Needed: the bearing sleeve of a swinging wheel arm on an indoor robot, 4,000 a year at four per robot.

Background: the arm is a flat aluminium plate, too thin to guide the overhung wheel by itself. Measure outward along the pivot from the arm's inner face.

- Arm: 3 mm thick, with a 10.0 mm hole countersunk at 90° to 11 mm on both faces. The sleeve must stay square and never work loose.
- The inner face runs on a flat shim, so nothing may stand out there.
- Journal: brass, 7.15 mm diameter. A 10 mm flange limits the sleeve at 11.3 mm.
- A spring passes alongside, and the next arm's sleeve, the same part, sits level with this one, 18 mm away from centre to centre; stay within 17 mm diameter.
- Load: 67 N across the axis, 27 mm out, when the track jams. Otherwise the arm swings 32° under up to 19 N.

Length is what keeps the wheel upright. With 0.05 mm play, a sleeve 11 mm long, with 10 mm of plain bore between its chamfers, lets the arm tilt 0.29°, and it leaves 0.3 mm before the journal's flange.

I turn it in 304 stainless, which runs against brass without rusting and is ductile enough to be flared cold. The barrel is 12 mm in diameter. It steps down to a 10.03 mm seat, 3 mm long, which presses into the arm up to the shoulder. The end is then flared with a cone punch into the arm's countersink, to 11 mm, and finishes flush with the inner face. Shoulder and flare grip the arm from both sides, so the tilting load does not hang on the press fit alone.

The bore is 7.2 mm. It opens into a 0.7 mm cone at the flared end, left by the punch, and has a 0.3 mm chamfer at the other, where it meets the flange.

CAD program (OpenSCAD, mm):

```openscad
// Arm hub. The flared end is z = 0, flush with the arm's inner face.

$fn = 96;

LEAD_IN = 0.3;
FIT_PRESS = 0.03;
ARM_THICK = 3;
ARM_BORE = 7.2;
ARM_HUB_D = 12;
ARM_HUB_LENGTH = 11;
ARM_HUB_SEAT = 10;
// its end is flared into the arm's countersink by a cone punch
ARM_HUB_FLARE = 0.5;
ARM_HUB_CONE = 0.7;
flared = true;

bore = ARM_BORE / 2;
seat = (ARM_HUB_SEAT + FIT_PRESS) / 2;
barrel = ARM_HUB_D / 2;
cone = flared ? ARM_HUB_CONE : LEAD_IN;
lip = flared
    ? [[seat + ARM_HUB_FLARE, 0], [seat, ARM_HUB_FLARE]]
    : [[seat - LEAD_IN, 0], [seat, LEAD_IN]];

module hub() {
    rotate_extrude()
        polygon([
            [bore, cone],
            [bore + cone, 0],
            each lip,
            [seat, ARM_THICK],
            [barrel, ARM_THICK],
            [barrel, ARM_HUB_LENGTH],
            [bore + LEAD_IN, ARM_HUB_LENGTH],
            [bore, ARM_HUB_LENGTH - LEAD_IN]
        ]);
}

hub();
```
